Four equal rods hold an air cylinder's two aluminium covers against its tube. Distances are from each cover's outer face; the faces are 448 mm apart.

- Holes through the covers: 10.6 mm at the narrowest, on a 64 mm square.
- Each end takes a 2.2 mm spring washer and an M10 x 1.25 nut 8 high. The washer seats 9.7 mm below the face.
- At both ends the two lower rods also carry a mounting foot: a 3.2 mm plate whose back is 0.5 mm outside the face, then a 2.2 mm washer and a 6 mm nut.
- The same rod must serve all four places.
- Tension: 6 kN each when tightened, up to 10 kN at 60 °C with the cylinder under pressure.
- Indoor machines, -10 to 60 °C.
- 40,000 a year.

A plain 10 mm rod of drawn C45 is cut to length, chamfered, threaded at both ends and zinc plated. A new length needs only a new stop on the saw.

The thread's core is 8.47 mm across, or 56 mm². It sees 107 MPa when tightened and 10,000 / 56 = 179 MPa at 60 °C under pressure, under half of what drawn C45 yields at.

The foot sets the length. Its stack ends 0.5 + 3.2 + 2.2 + 6 = 11.9 mm outside the cover, so the rod runs 14 mm past each face and is 476 mm long. That leaves 2.1 mm beyond the outer nut, enough to clear the 0.8 mm end chamfer. The two upper rods carry no foot and could be shorter, but one length avoids a second part and a mix-up at assembly.

The recessed nut sets the thread. Its inner side lies 9.7 - 2.2 = 7.5 mm below the face, or 14 + 7.5 = 21.5 mm from the rod's end. Each end is threaded M10 x 1.25 for 28 mm, which leaves 6.5 mm to spare.

CAD program (OpenSCAD, mm):

```openscad
// Tie rod, along z from one end. The covers' outer faces lie at z = 14 and z = 462.
// The threads, 28 mm long at each end, are drawn plain.

$fn = 96;

STROKE = 350;
STROKE_SPARE = 0.5;  // for tolerances, and because the tie rods shorten the tube by 0.2
COVER_T = 31;
SPIGOT_L = 6.5;
PISTON_W = 22.5;
TIE_D = 10;
TIE_OUT = 14;
TIE_CHAMFER = 0.8;
SPIGOT_END = COVER_T + SPIGOT_L;
TRAVEL = STROKE + STROKE_SPARE;
LENGTH = 2 * SPIGOT_END + PISTON_W + TRAVEL;
TIE_L = LENGTH + 2 * TIE_OUT;

module rod() {
    r = TIE_D / 2;
    rotate_extrude()
        polygon([
            [0, 0],
            [r - TIE_CHAMFER, 0],
            [r, TIE_CHAMFER],
            [r, TIE_L - TIE_CHAMFER],
            [r - TIE_CHAMFER, TIE_L],
            [0, TIE_L]
        ]);
}

rod();
```
